Under the connecting rod's ball, a press slide needs a cup that passes the blow to a shear disc. The disc gives way on overload. All heights are from the ball's centre.

The ball is 79.9 mm in diameter, with a flat 38.5 mm down, and swings up to 8.1 degrees each way, with the rod at its shortest. The cup stands in a 100 mm bore in the slide. A ring above reaches down to 3 mm below the centre. The disc's raised middle carries the cup 57 mm below the centre, on a flat 56 mm across. When it shears, the cup must be free to drop 7 mm.

The fitter changes the disc from the front while the ball stays in. He needs a way to hold the cup up: the slide has an upright slot there, 10 mm wide, round a point 30 mm below the centre. The slot reaches from 24 to 42 mm below the centre.

Load is 250 kN a stroke, 360 kN at most. Oil is poured in from above. Make 60 a year.

Two contacts decide the material. In the cup, 360,000 N / π(39.7² - 10.7²) = 78 N/mm². On the disc's 56 mm flat it is 360,000 / 2,463 = 146 N/mm². Ductile iron GJS-600 bears both and runs well against a hard steel ball in oil. I turn it from continuously cast bar, with cup and outside in one chucking, so that the ball sits on the bore's axis.

The outside is 99.94 mm, free to slide in the 100 mm bore when the disc shears. The body reaches from 57 to 5 mm below the ball's centre. That leaves it 2 mm clear of the ring.

At the bottom of the 80 mm cup a 20 mm well holds oil under the ball's flat, with 14 mm of iron left below it.

A spot-faced M6 thread in the front, 30 mm below the centre, takes a shoulder screw through the slide's slot. The seat hangs on it while the disc is out, and is lifted by it.

The model, in build123d:

```python
"""Ball seat. The origin is the centre of the ball. With the disc out, the seat hangs on its screw, and is lifted by it over the new disc"""

from build123d import *

STROKE = 80
THROW = STROKE / 2
CRANK_Z = 1535
ROD_LENGTH = 315  # crank pin to ball
SLIDE_Z = 1000
PIN_Z = CRANK_Z + THROW
BALL_Z = PIN_Z - ROD_LENGTH
BALL_D = 80
SEAT_D = 100
SEAT_TOP = -5
OIL_WELL = (20, 43)
SEAT_SCREW_Z = -30
SEAT_SPOT = (10, 2)
SEAT_TAP = (6, 13)
DISC_Z = 178
DISC_H = 25
METRIC = {3: (0.5, 3.4, 5.5, 2, 2.4, (3.2, 7, 0.5)), 4: (0.7, 4.5, 7, 2.8, 3.2, (4.3, 9, 0.8)), 5: (0.8, 5.5, 8, 3.5, 4.7, (5.3, 10, 1)),
          6: (1, 6.6, 10, 4, 5.2, (6.4, 12, 1.6)), 8: (1.25, 9, 13, 5.3, 6.8, (8.4, 16, 1.6)), 10: (1.5, 11, 16, 6.4, 8.4, (10.5, 20, 2)),
          12: (1.75, 13.5, 18, 7.5, 10.8, (13, 24, 2.5)), 16: (2, 17.5, 24, 10, 14.8, (17, 30, 3)), 20: (2.5, 22, 30, 12.5, 18, (21, 37, 3)),
          24: (3, 26, 36, 15, 21.5, (25, 44, 4))}
CUT = Mode.SUBTRACT
ON = (Align.CENTER, Align.CENTER, Align.MIN)


def front(x, y, z):
    return Location((x, y, z), (0, -90, -90))


def lift(z):
    return Pos(0, 0, z)


def outline(corners):
    """A polygon of (u, v) or (u, v, radius)."""
    points = [c[:2] for c in corners]
    if sum(a[0] * b[1] - a[1] * b[0] for a, b in zip(points, points[1:] + points[:1])) < 0:
        points.reverse()
    with BuildSketch() as sketch:
        Polygon(*points, align=None)
        for u, v, r in (c for c in corners if len(c) == 3):
            fillet(sketch.vertices().sort_by_distance((u, v, 0))[0], r)
    return sketch.sketch


def disc(d, z0, z1, *places, mode=Mode.ADD):
    with Locations(*[p * lift(min(z0, z1)) for p in places or [Location()]]):
        Cylinder(d / 2, abs(z1 - z0), align=ON, mode=mode)


def turned(corners, at=Location(), mode=Mode.ADD):
    """A half section (r, z), turned about z."""
    revolve(at * Rot(90, 0, 0) * outline(corners), Axis(at.position, Plane(at).z_dir), mode=mode)


def half_section(outside, inside=()):
    """Both run toward +z; without an inside, the piece is solid."""
    return [*outside, *[c for c in (inside or [(0, outside[0][1]), (0, outside[-1][1])])[::-1] if c not in outside]]


def drill(d, depth, *places):
    disc(d, -depth, 0, *places, mode=CUT)


def tap(m, depth, *places, through=False):
    """A metric thread; a blind one is drilled three pitches deeper."""
    drill(m, depth, *places)
    if not through:
        drill(round(m - METRIC[m][0] + 0.01, 1), depth + 3 * METRIC[m][0], *places)


SEAT_R, SEAT_FOOT = SEAT_D / 2 - 0.03, SLIDE_Z + DISC_Z + DISC_H - BALL_Z
SEAT_OUTSIDE = [(SEAT_R - 1, SEAT_FOOT), (SEAT_R, SEAT_FOOT + 1), (SEAT_R, SEAT_TOP - 0.5), (SEAT_R - 0.5, SEAT_TOP)]
SEAT_SCREW = front(SEAT_SPOT[1] - SEAT_D / 2, 0, SEAT_SCREW_Z)

with BuildPart() as part:
    turned(half_section(SEAT_OUTSIDE))
    Sphere(BALL_D / 2, mode=CUT)
    drill(*OIL_WELL, Location())
    disc(SEAT_SPOT[0], 0, SEAT_SPOT[1], SEAT_SCREW, mode=CUT)
    tap(*SEAT_TAP, SEAT_SCREW)

result = part.part
```
